In a gearbox with sliding gears, a selector finger must be able to swing from one shift rail to the next in neutral only, and this part blocks it everywhere else. The finger is 10 mm thick, with a tip of 8 mm radius centred 76.4 mm from its shaft; it swings 6° to each side, and slides 16 mm each way from neutral at x = -60. The part stands parallel to that shaft, 88 mm from it in the middle of the swing, in a 12 mm bore through the iron case from x = -111 to -92. A hard pull on the lever presses the finger sideways on it with about 800 N. It lies in oil, and 300 are needed a year.

A plain pin with one neck does the job. The finger's tip reaches 84.4 mm from its shaft and the full 12 mm pin begins at 82, so the finger can't pass. A 6.5 mm neck begins at 84.7 and lets it by with 0.3 mm to spare. The neck runs from x -66 to -54, 1 mm wider than the finger on each side.

The pin ends at -44, which still covers half the finger's thickness when it has slid fully to the right. That is the worst load: 800 N at 19.5 mm from the neck's root gives 15,600 / 27 = 580 MPa. I therefore turn it from 42CrMo4, harden and temper it to 42 HRC, and grind it. At 12.03 mm it presses into the bore and needs no other fixing.

Sharp corners in the neck wouldn't be good enough: with the 0.2 mm that a turning tool leaves there, the notch raises 580 MPa about 2.5 times, to 1,450, where this steel yields at about 1,200. Both ends of the neck therefore have a radius of 0.8 mm, which brings the peak down to about 960 MPa and fits in the 1 mm beside the finger.

The part in build123d (millimetres):

```python
"""Gate pin. It is drawn along Z, and its z values are places on the gearbox's x."""

from functools import cache
from build123d import *

SHIFT = 16
CASE_OUT = 112
FINGER_X = -60
FINGER_T = 10


def stepped(*steps, edge=0.5):
    """A turned line from (diameter, from z, to z) steps; both ends get a lead-in, which in a bore is negative."""
    line = [(d / 2, z) for d, z0, z1 in steps for z in (z0, z1)]
    (r0, z0), (r1, z1), c = line[0], line[-1], abs(edge)
    return [(r0 - edge, z0), (r0, z0 + c), *line[1:-1], (r1, z1 - c), (r1 - edge, z1)] if edge else line


def lathe(outside, inside=(), at=Location(), mode=Mode.ADD):
    """Revolves the section between two (radius, z) lines about Z."""
    inside = list(inside) or [(0, outside[0][1]), (0, outside[-1][1])]
    if inside[0][0] == 0 and inside[0][1] > outside[0][1]:
        inside = [(0, outside[0][1]), *inside]
    if inside[-1][0] == 0 and inside[-1][1] < outside[-1][1]:
        inside = [*inside, (0, outside[-1][1])]
    section = Face(Wire.make_polygon([(r, 0, z) for r, z in [*outside, *inside[::-1]]]))
    add(at * Solid.revolve(section, 360, Axis.Z), mode=mode)


@cache
def make_turned(outside, inside=()):
    with BuildPart() as piece:
        lathe(outside, inside)
    return piece.part


GATE_D = 12
GATE_NECK = 6.5
GATE_FILLET = 0.8  # at both ends of the neck, in the 1 mm beside the finger
GATE_X = (FINGER_X - FINGER_T / 2 - 1, FINGER_X + FINGER_T / 2 + 1)
GATE_PIN = stepped((GATE_D + 0.03, -CASE_OUT + 2, GATE_X[0]), (GATE_NECK, *GATE_X), (GATE_D + 0.03, GATE_X[1], FINGER_X + SHIFT)),
section = GATE_PIN

with BuildPart() as pin:
    add(make_turned(*(tuple(line) for line in section)))
    fillet(pin.edges().filter_by(GeomType.CIRCLE).group_by(SortBy.RADIUS)[0], GATE_FILLET)  # the neck's two corners are the smallest circles

result = pin.part
```
